An omni wheel for a small indoor robot has two rows of rollers, and this piece keeps their plates 8 mm apart and at the right angle to each other. About the wheel's axle it goes over an 11.95 mm pilot; three M3 screws on a 22 mm circle clamp the stack, and may fall on either half of six places 60 degrees apart; a 2 x 14 mm dowel, midway between two of these places on the same circle, has to stand out 3 mm at both ends to line up the plates. Rollers leave a radius of 17 mm free, the wheel carries up to 70 N and 0.33 N m, and the year's need is 150.

Its two end faces decide whether the rows run true, so I turn it from 6061-T6 bar and face it to 8 mm in soft jaws.

The outside is 28 mm. That leaves 1.4 mm of metal beyond the screw holes and 3 mm of air to the rollers. The bore is 12.1 mm, a loose fit, because the pilot already centres the plates and a second close fit would only make assembly harder.

I drill all six places at 3.2 mm, so the screws pass whichever way the wheel stands on its hub. The dowel's hole is reamed to 2 H7. With the m6 pin that is a transition fit, from 0.008 mm tight to 0.008 mm loose, so a drop of retaining compound holds the pin. With 8 mm of the 14 mm pin inside, 3 mm stands out at each end.

The rims of the outside and the bore are broken by 0.5 mm. The seven small holes have no chamfer, so I deburr them lightly at both ends after drilling and reaming, so that no burr lifts a plate. Torque passes by the clamped faces.

The part in CadQuery (millimetres):

```python
"""Row spacer."""

import cadquery as cq

SHEET = 2  # thickness of the plates that hold the rollers
BOLT_R = 11
BOLT_HOLES = 6
BOLT_HOLE_D = 3.2
ROW_PITCH = 12
SPACER_L, SPACER_BORE = ROW_PITCH - 2 * SHEET, 12.1
DOWEL_D = 2
FLANGE_D = 28
LEAD_IN = 0.5

spacer = (
    cq.Workplane("XY")
    .circle(FLANGE_D / 2)
    .circle(SPACER_BORE / 2)
    .extrude(SPACER_L)
    .edges("%CIRCLE")
    .chamfer(LEAD_IN)
    .faces(">Z")
    .workplane(origin=(0, 0, 0))
    .polarArray(BOLT_R, 0, 360, BOLT_HOLES)
    .hole(BOLT_HOLE_D)
    .faces(">Z")
    .workplane(origin=(0, 0, 0))
    .pushPoints([(0, BOLT_R)])  # 2 H7 for the m6 dowel
    .hole(DOWEL_D)
)

result = spacer
```
